The off-load tap changer of a 10 kV transformer has a copper contact ring for each phase. A spring presses the ring down between two round pins. This part sits between spring and ring and guides both.

Heights count from the centre of the seated ring.

- Ring: 22 mm outside, 10 mm wide, axis horizontal. Its underside must stay free for the pins.
- Guide: a rectangular pocket, 10.4 x 22.4 mm at the ring's centre, widening upward by 0.6° a side.
- Spring: 6.5 mm outside, on the vertical centre line. Its upper end bears at 40.4 mm, and it needs 27.6 mm of length when seated.
- Motion: ring and shoe rise 2.4 mm as they pass each pin.
- Force: up to 30 N.
- Mineral oil, -25 to about 80 °C.
- 600 a year, three per transformer; a small mould is affordable.

A saddle, a deep spring hole and tapered sides in one small piece suit injection moulding, and 600 a year justify a small mould. Acetal slides well on both the copper ring and the pocket's walls.

- **Saddle:** an 11 mm radius that reaches 4 mm down over the ring. It keeps the ring centred and leaves its lower half free for the pins.
- **Sides:** 10.2 x 22.2 mm at the top, tapering 0.6° like the pocket. The gap is therefore about 0.35 mm a side over the full height, and the shoe can't wedge.
- **Spring hole:** 7.7 mm at its mouth and 12.2 mm deep. Its floor lies 1.8 mm over the ring, which gives the spring its 27.6 mm.
- **Height:** the top stands 25 mm above the ring's centre, so the long sides resist tilting.
- **Side pockets:** two, 6.5 x 3.6 mm. They core out the solid ends and leave walls of 1.25 to 2.1 mm, which sink less. The saddle's two ends, below these pockets, are still up to about 3.7 mm thick: they cool last and may sink a little, but the ring bears on the crown between them.

The model, in CadQuery:

```python
"""Contact shoe."""

import cadquery as cq

CONTACT_D = 22
CONTACT_W = 10
SHOE_H = 14
SHOE_FLOOR = 1.8
SHOE_WRAP = 4
CARRIER_PLAY = 0.2
DRAFT = 0.6
CONTACT_SPRING_D = 6.5


def rounded_rect(w, h, r):
    return cq.Sketch().rect(w, h).vertices().fillet(r)


def floor_edges(z):
    return cq.selectors.BoxSelector(
        (-CONTACT_W, -CONTACT_D, z - 0.05), (CONTACT_W, CONTACT_D, z + 0.05)
    )


top = cq.Workplane("XY", origin=(0, 0, CONTACT_D / 2 + SHOE_H))

p = top.placeSketch(
    rounded_rect(CONTACT_W + CARRIER_PLAY, CONTACT_D + CARRIER_PLAY, 1)
).extrude(-SHOE_H - SHOE_WRAP, taper=DRAFT)
p = p.cut(cq.Workplane("YZ").circle(CONTACT_D / 2).extrude(CONTACT_W, both=True))

spring_pocket = top.circle(CONTACT_SPRING_D / 2 + 0.6).extrude(
    SHOE_FLOOR - SHOE_H, taper=DRAFT
)
p = p.cut(spring_pocket).edges(floor_edges(CONTACT_D / 2 + SHOE_FLOOR)).fillet(0.5)

side_pockets = (
    top.pushPoints([(0, -7.5), (0, 7.5)])
    .placeSketch(rounded_rect(6.5, 3.6, 1))
    .extrude(-SHOE_H, taper=DRAFT)
)
p = p.cut(side_pockets).edges(floor_edges(CONTACT_D / 2)).fillet(0.5)

result = p
```
